A zeroing gauge has to stand over the turning side of a robot's wrist joint, but can only be fixed on the still side, beyond a reducer's flange. This part spans the gap, at two joints. The datum is the pad on the still casting, with its M6 thread as origin.

- The pad ends 8 mm from the thread, toward the joint.
- At one joint the reducer's flange stands 1 mm above the pad's level, from 8 to 29 mm. Beyond 34 mm the turning rim lies 1.5 mm below that level. The other joint leaves more room below, but there the tool, which is wider than its flange, turns past from 54 mm on.
- Gauge axis: 41 mm from the thread. The cartridge has an M10 x 1 stud 10 mm long, and seats 16 mm above the pad.
- The gauge must return to the same place if it is taken off.
- Only hand forces from the probe.
- 2,000 a year.

Hand forces allow aluminium. I mill the bridge from 6061-T6, 59 x 28 x 16 mm, and paint it. The height is given by the cartridge's seat, and at 16 mm the arm is far stiffer than a probe asks. It ends 51 mm from the thread, 3 mm short of the turning tool.

Its underside is relieved by 2 mm from 6.5 to 31.5 mm, which carries it over the reducer's flange with 1 mm of air. What remains at the heel is a flat foot, 14.5 mm long, on the pad.

One M6 screw holds it, with its head sunk below the top. A single screw would let the bridge swing, and at 41 mm every hundredth would show in the zero. So two 4 mm dowels stand 18 mm apart across the bridge, beside the screw. Their holes go right through, so they can be reamed together with the casting once the gauge is in place.

The M10 x 1 thread is cut through the full 16 mm, so the gauge pin can pass.

CAD program (CadQuery, mm):

```python
"""Gauge bridge. Carries a cartridge across a wrist reducer's flange, to stand over the turning side."""

import cadquery as cq

CLEARANCE = {3: 3.4, 4: 4.5, 5: 5.5, 6: 6.6, 8: 9, 10: 11, 12: 13.5, 16: 17.5, 20: 22}
GAUGE_THREAD = 10
SHORT_REACH = 16
BRIDGE_W, BRIDGE_HEEL, BRIDGE_REACH, BRIDGE_TOE, BRIDGE_DOWELS = 28, 8, 41, 10, 18

relief = cq.Workplane("XY", origin=(BRIDGE_HEEL + 11, 0, 0)).box(25, BRIDGE_W + 24, 2, centered=(True, True, False))

bridge = (
    cq.Workplane("XY", origin=(-BRIDGE_HEEL, 0, 0))
    .box(BRIDGE_HEEL + BRIDGE_REACH + BRIDGE_TOE, BRIDGE_W, SHORT_REACH, centered=(False, True, False))
    .edges("|Z").fillet(6)
    .cut(relief)
    # head and screw
    .faces(">Z").workplane(origin=(0, 0, SHORT_REACH))
    .cboreHole(CLEARANCE[6], 11, SHORT_REACH - 8)
    # dowels
    .faces(">Z").workplane(origin=(0, 0, SHORT_REACH))
    .pushPoints([(0, BRIDGE_DOWELS / 2), (0, -BRIDGE_DOWELS / 2)])
    .hole(4)
    # gauge
    .faces(">Z").workplane(origin=(BRIDGE_REACH, 0, SHORT_REACH))
    .hole(GAUGE_THREAD)
)

result = bridge
```
